This sheet makes up the 18 mm middle of a five-phase stepping motor's stator; 108,000 are needed a year. Inside it turns a rotor 29.9 mm across with 50 teeth, at an air gap of 0.05 mm. The motor makes 500 steps a turn, and each phase is a pair of facing poles. Every pole carries a coil of 56 turns of 0.335 mm wire, laid by a needle that enters from the bore. Four M3 screws pass through on a 49.5 mm circle, at 45° to the first pole and then every 90°. The bells at both ends are 56 mm across, and the stack's outside is the motor's visible skin, in clean indoor air.

Flux changes with every step, so the stator is built of thin insulated sheets: M400-50A, 0.5 mm, stamped in a progressive die, which 108,000 a year pays for. A stamped bore can't hold a 0.05 mm gap, so the 30 mm bore is honed on the bonded stack, and the outside is painted there, except on the two outermost sheets.

Ten poles carry four teeth each at the rotor's 7.2° pitch. Neighbouring phases are shifted by a fifth of a tooth, 1.44°, which gives 0.72° steps; facing poles share a shift. The grooves are half-round, 1.2 mm across, so each tooth widens toward its root and saturates later.

The poles are 4 mm wide, and each sends half its flux each way round the yoke, so the yoke needs 2 mm. At the 3.4 mm screw holes, its narrowest place, 1.0 mm is left inside and 1.5 outside. The slots stay open between the 6.4 mm shoes for the needle.

CAD program (build123d, mm):

```python
"""Stator lamination."""

import math
from functools import cache
from build123d import *

BODY_D = 56
TIE_PCD = 49.5
M3_CLEAR = 3.4
TIE_PLACES = [(TIE_PCD / 2 * math.cos(math.radians(a)), TIE_PCD / 2 * math.sin(math.radians(a))) for a in (45, 135, 225, 315)]
SHEET = 0.5
BORE_D = 30
POLES = 10
POLE_TEETH = 4
POLE_W = 4
SHOE_W = 6.4
SHOE_BACK = 16.5  # from the axis
YOKE = 21.7  # from the axis to each flat of the yoke
SLOT_R = 0.2
TEETH = 50
TOOTH_PITCH = 360 / TEETH
PHASES = POLES // 2
GROOVE_D = 1.2  # half-round between the teeth of stator and rotor, so that each tooth widens toward its root
POLE_ANGLES = [k * 360 / POLES for k in range(POLES)]
SHOE_SHIFTS = [((k + 2) % PHASES - 2) * TOOTH_PITCH / PHASES for k in range(POLES)]  # a fifth of a tooth from pole to pole: 0.72 degrees a step


def lean(depth, draft):
    return depth * math.tan(math.radians(draft))


def turned_places(places, angle):
    return [tuple(Vector(*place).rotate(Axis.Z, angle))[:2] for place in places]


def slot_corners(inset=0):
    """The winding slot between the pole on +x and the next one, moved in from the iron by inset."""
    half = 180 / POLES
    side = [(SHOE_BACK + inset, POLE_W / 2 + inset), (YOKE - inset, POLE_W / 2 + inset)]
    middle = [(along, lean(along, half)) for along in (YOKE - inset, SHOE_BACK + inset)]
    return [*side, middle[0], *turned_places([(u, -v) for u, v in side[::-1]], 2 * half), middle[1]]


def shoe_offset(k):
    return BORE_D / 2 * math.sin(math.radians(SHOE_SHIFTS[k % POLES]))


def slot_outline(k):
    """The slot after pole k, with its opening between the shoes. A third number is a corner's radius."""
    inner = BORE_D / 2 - 1.5
    left, right = shoe_offset(k) + SHOE_W / 2, shoe_offset(k + 1) - SHOE_W / 2
    corners = [(inner, left), (SHOE_BACK, left), *slot_corners()[:5], *turned_places([(SHOE_BACK, right), (inner, right)], 360 / POLES)]
    return [(x, y, SLOT_R) for x, y in turned_places(corners, POLE_ANGLES[k])]


GROOVE_ANGLES = [pole + shift + (n - POLE_TEETH / 2) * TOOTH_PITCH for pole, shift in zip(POLE_ANGLES, SHOE_SHIFTS) for n in range(1, POLE_TEETH)]


@cache
def stator_outline():
    with BuildSketch() as sheet:
        Circle(BODY_D / 2)
        for k in range(POLES):
            with BuildLine():
                FilletPolyline(*[corner[:2] for corner in slot_outline(k)], radius=SLOT_R, close=True)
            make_face(mode=Mode.SUBTRACT)
        Circle(BORE_D / 2, mode=Mode.SUBTRACT)
        with Locations(*[Rot(0, 0, angle) * Pos(BORE_D / 2, 0) for angle in GROOVE_ANGLES]):
            Circle(GROOVE_D / 2, mode=Mode.SUBTRACT)
        with Locations(*TIE_PLACES):
            Circle(M3_CLEAR / 2, mode=Mode.SUBTRACT)
    return sheet.sketch


with BuildPart() as lamination:
    extrude(stator_outline(), amount=SHEET)

result = lamination.part
```
